- Closes the rear end of a vacuum bar on a carton gripper. It shuts two vacuum chambers and lets exhaust air out of a third duct.
- Bar end: 130 × 54 mm, corners of 3 mm radius, with M5 threads at ±58 and ±20 mm from its centre, 13 mm deep. A rubber gasket, 1.2 mm thick when fitted, lies between.
- Duct: 22 mm bore, 26 mm to one side of the centre. A silencer with an M20 × 1.5 thread, 10 mm long, screws in here from outside.
- A foam pad under the bar runs 30 mm past its end and needs backing there.
- Vacuum 0.3 bar. To release the cartons, compressed air from a 6 bar supply is blown into the same two chambers. The end gets bumped by cartons, so no screw head may stick out.
- 3,200 a year.

The foam decides the thickness. A 30 mm cap with the bar's own 130 × 54 mm outline carries the pad's overhang, and its underside is flush with the bar.

Vacuum at 0.3 bar pulls it onto the bar with only 130 × 54 × 0.03 = 210 N. The blow-off pushes it away, with 130 × 54 × 0.6 = 4,200 N if the full 6 bar ever stood behind the whole face. That is 1,050 N a screw, and an M5 of class 8.8 bears about 8,000 N, so strength isn't the question. I mill it from 6061-T6 flat bar in two set-ups, then have it tumbled and powder coated.

The inner face stays flat and solid except for the exhaust and the four screw holes, so the gasket shuts both chambers against it. The exhaust is tapped M20 × 1.5 from outside and drilled right through, in line with the duct. The thread runs 28 mm deep, more than the silencer needs.

Four counterbores, 10 mm across and 6 deep, sink the M5 heads out of the way. With 24 mm of cap under the head, a 35 mm screw enters the bar by almost 10 mm.

The model, in build123d:

```python
"""Rear cap. z = 0 is the inner face, on the gasket, and z = 30 the outer one. The origin is the middle of the top edge, so the centre of the bar's end lies at y = -27."""

import math
from collections import namedtuple
from build123d import *

def corners(x, y):
    return ((x, y), (-x, y), (-x, -y), (x, -y))


PITCH = {3: 0.5, 4: 0.7, 5: 0.8, 6: 1, 8: 1.25, 10: 1.5, 12: 1.75, 16: 2, 20: 2.5, 24: 3}
Holes = namedtuple("Holes", "mouths way d depth kind pitch")


def holes(plane, spots, d, depth, kind="drill", z=0.0, way=-1, pitch=None):
    mouths = tuple(plane.from_local_coords((x, y, z)) for x, y in spots)
    return Holes(mouths, plane.z_dir * way, d, depth, kind, pitch or (PITCH[d] if kind == "tap" else 0))


MIDDLE = ((0, 0),)
DRILL_STEP = 25.4 / 64
BAR_WIDTH = 130
BAR_HEIGHT = 54
BAR_SCREWS = tuple((x, y - BAR_HEIGHT / 2) for x, y in corners(58, 20))
END_CAP = 30
CAP_HOLE = 5.5
EJECTOR_AT = 26
EXHAUST_AT = (-EJECTOR_AT, -BAR_HEIGHT / 2)
SILENCER_THREAD = (20, 1.5, 10)
END_CAP_HOLES = {"Counterbores": holes(Plane.XY, BAR_SCREWS, 10, 6, "flat", END_CAP), "Screws": holes(Plane.XY, BAR_SCREWS, CAP_HOLE, END_CAP - 6, z=END_CAP - 6)}
REAR_CAP_HOLES = {**END_CAP_HOLES, "Exhaust": holes(Plane.XY, [EXHAUST_AT], SILENCER_THREAD[0], END_CAP - 2, "tap", END_CAP, pitch=SILENCER_THREAD[1])}
CUT = Mode.SUBTRACT


def outline(points, radius=0.0):
    with BuildSketch() as sketch:
        area = sum(a[0] * b[1] - a[1] * b[0] for a, b in zip(points, [*points[1:], points[0]]))
        Polygon(*(points if area > 0 else points[::-1]), align=None)
        if radius:
            fillet(sketch.vertices(), radius)
    return sketch.sketch


def oblong(width, height, radius=0.0, at=(0, 0)):
    return outline([(at[0] + x, at[1] + y) for x, y in corners(width / 2, height / 2)], radius)


def slab(sketch, z0, z1, mode=Mode.ADD, on=Plane.XY, draft=0.0):
    """The sketch, extruded from z0 to z1; with draft it narrows toward z1."""
    return extrude(on.offset(z0) * sketch, abs(z1 - z0), dir=on.z_dir * math.copysign(1, z1 - z0), taper=draft, mode=mode)


def turned(profile, mode=Mode.ADD, on=Plane.XY, at=MIDDLE):
    """The profile (radius, z), revolved about the plane's normal at each of the spots."""
    solid = Solid.revolve(Plane.XZ * outline(profile).face(), 360, Axis.Z)
    return add([on.location * Pos(*spot) * solid for spot in at], mode=mode)


def disc(radius, z0, z1, mode=Mode.ADD, on=Plane.XY, at=MIDDLE, draft=0.0):
    return turned([(0, z0), (radius, z0), (radius - abs(z1 - z0) * math.tan(math.radians(draft)), z1), (0, z1)], mode, on, at)


def pilot_hole(row):
    """Diameter and full depth of what is drilled ahead of a tap or reamer."""
    if row.kind == "tap":
        return round(row.d - row.pitch + 0.001, 1), row.depth + 2 * row.pitch
    return (round((row.d - 0.1) // DRILL_STEP * DRILL_STEP, 3) if row.d > 13 else row.d - 0.2, row.depth + 1) if row.kind == "ream" else (row.d, row.depth)


def point_length(d):
    return d / 2 / math.tan(math.radians(59))


def machine(seats, table):
    """Cuts the seats, then the holes."""
    for seat in seats.values():
        disc(seat.radius, 0, seat.height, CUT, seat.plane)
    for row in table.values():
        d, depth = pilot_hole(row)
        step = [(d / 2, row.depth), (d / 2, depth)] if depth > row.depth else []
        profile = [(0, -2), (row.d / 2, -2), (row.d / 2, row.depth), *step, (0, depth + (0 if row.kind == "flat" else point_length(d)))]
        tool = Solid.revolve(Plane.XZ * outline(profile).face(), 360, Axis.Z)
        add([Plane(mouth, z_dir=row.way).location * tool for mouth in row.mouths], mode=CUT, clean=False)


def bar_outline():
    return oblong(BAR_WIDTH, BAR_HEIGHT, 3, (0, -BAR_HEIGHT / 2))


with BuildPart() as part:
    slab(bar_outline(), 0, END_CAP)
    machine({}, REAR_CAP_HOLES)

result = part.part
```
